The fine scale of a rotary stage rides on its knob. One knob turn moves the table 9°, and users want to read 15 arc minutes or finer. They must also be able to turn the scale to zero with two fingers while the knob, held by 0.1 Nm of drag, stays still.

Stations are in mm from the worm's middle.
- Fixed marks sit on a 28 diameter that ends at 67.
- The knob's hub is 13.95, from 79 to a 22 shoulder at 91. A 29 grip follows at 98.5.
- On the hub, a circlip at 80.5 and a shim, 20 across, back a wave washer (14.3 x 19) from 82.5. It gives 20 N at 1.5 height.
- A nut, 21.5 across, turns inside up to 72, with a locknut to 77.

Oily hands, indoor light. Quantity: 300 a year.

Nine degrees divide into 54 lines of 10 minutes. On a 28 mm diameter, flush with the fixed marks, they stand 1.6 mm apart and are easy to read. Every sixth line is longer and marks a degree. Nine bare degree lines would look alike and none could be found as zero, so the numerals 0 to 8 are engraved at the long lines, 3 mm high, in the 4.1 mm between the lines' ends and the groove. Seen from the knob's end they stand upright, and they count up as the knob turns clockwise.

The web runs from 84 to 91, pinched between wave washer and knob shoulder. The ring slips at about 20 N x (8.3 + 9.2) mm x 0.1 = 0.035 Nm, a third of the knob's drag. Its 14 mm bore guides it over 6.5 mm.

The rest is a 23 mm hollow that clears the nut by 0.75 mm and leaves a 2.5 mm wall under the scale. The ring starts at 67.4, so it does not rub on the marks.

A 29 mm knurled band gives the fingers a hold, with a 27 mm groove between it and the scale. Bore and outside are turned in one chucking so the scale runs true; the steel is then engraved and blackened. Last, the engraving is filled with white paint, since black lines on a black ring are hard to read indoors. The model still lacks this paint.

CAD program (CadQuery, mm):

```python
"""Scale ring. z counts from the middle of the worm."""

import cadquery as cq

EDGE = 0.5  # chamfer on turned edges
WIDTH = 100
SIDE = WIDTH / 2
TICK_DEPTH = 0.15
RING_SCALE = (54, 6, 4, 6)  # ten minutes a line; each long line has a numeral
NUMERAL_W, NUMERAL_H = 1.8, 3
# Strokes of the numerals, as (across, up, width, height) from the middle, on a grid one wide and two high
STROKES = {"a": (0, 1, 1, 0), "b": (0.5, 0.5, 0, 1), "c": (0.5, -0.5, 0, 1), "d": (0, -1, 1, 0),
           "e": (-0.5, -0.5, 0, 1), "f": (-0.5, 0.5, 0, 1), "g": (0, 0, 1, 0), "i": (0, 0, 0, 2)}
NUMERALS = ["abcdef", "i", "abdeg", "abcdg", "bcfg", "acdfg", "acdefg", "abc", "abcdefg"]  # 0 to 8
BLOCK_T = 10
DIAL_D, SLEEVE_X, SLEEVE_T = 28, SIDE + BLOCK_T, 7
SLEEVE_END = SLEEVE_X + SLEEVE_T
GRIP_D, KNURL_LINES = 29, 150  # straight knurl, 0.6 pitch
CLIP_X = 80.5
CLIP_T = 1
WASHER_T = 1
WAVE_T = 1.5
WAVE_X = CLIP_X + CLIP_T + WASHER_T
RING_X, RING_END, RING_BEVEL = SLEEVE_END + 0.4, 91, 2.5
GROOVE_X, GROOVE_D, GRIP_X = 77.5, 27, 80.5
RING = [(DIAL_D, RING_X), (DIAL_D, GROOVE_X), (GROOVE_D, GROOVE_X + 1), (GROOVE_D, GRIP_X - 1), (GRIP_D, GRIP_X),
        (GRIP_D, RING_END - RING_BEVEL), (GRIP_D - 2 * RING_BEVEL, RING_END)]
RING_ROOM_D = 23
RING_WEB = WAVE_X + WAVE_T
RING_BORE = 14


def half_section(outline):
    """The face between the z axis and an outline of (diameter, z)."""
    points = [(0, outline[0][1]), *[(d / 2, z) for d, z in outline], (0, outline[-1][1])]
    return cq.Workplane("XZ").polyline(points).close()


def scale_lines(scale):
    """The angle and the length of each line of a scale."""
    count, every, short, long = scale
    return [(360 * k / count, short if k % every else long) for k in range(count)]


def scale_grooves(diameter, z, scale):
    """The grooves of a scale that runs up a cylinder from its edge at z."""
    root, wide = diameter / 2 - TICK_DEPTH, 2 * TICK_DEPTH
    vee = [(root, 0), (root + wide, -wide), (root + wide, wide)]
    return cq.Compound.makeCompound([
        cq.Workplane("XY", origin=(0, 0, z)).polyline(vee).close().extrude(length)
        .rotate((0, 0, 0), (0, 0, 1), angle).val()
        for angle, length in scale_lines(scale)
    ])


def numeral_grooves(diameter, z):
    """The numerals round a cylinder, with their middles at z and their tops towards the scale's lines."""
    line = 2 * TICK_DEPTH
    wide, high = NUMERAL_W - line, (NUMERAL_H - line) / 2
    return cq.Workplane("XY").newObject([
        cq.Workplane("XY", origin=(diameter / 2, -across * wide, z - up * high))
        .box(line, width * wide + line, height * high + line)
        .rotate((0, 0, 0), (0, 0, 1), 360 * k / len(NUMERALS)).val()
        for k, strokes in enumerate(NUMERALS)
        for across, up, width, height in (STROKES[s] for s in strokes)
    ]).combine()


def knurl(start, end):
    """The grooves of a grip."""
    return scale_grooves(GRIP_D, start, (KNURL_LINES, 1, end - start, end - start))


result = (
    half_section(RING)
    .revolve(360, (0, 0, 0), (0, 1, 0))
    .faces(">Z").workplane(origin=(0, 0, RING_END))
    .cskHole(RING_BORE, RING_BORE + 2 * EDGE, 90)
    .cut(cq.Workplane("XY").circle(RING_ROOM_D / 2).extrude(RING_WEB))
    .cut(scale_grooves(DIAL_D, RING_X, RING_SCALE))
    .cut(numeral_grooves(DIAL_D, (RING_X + RING_SCALE[3] + GROOVE_X) / 2))  # midway from long lines to groove
    .cut(knurl(GROOVE_X + 1, RING_END))
)
```
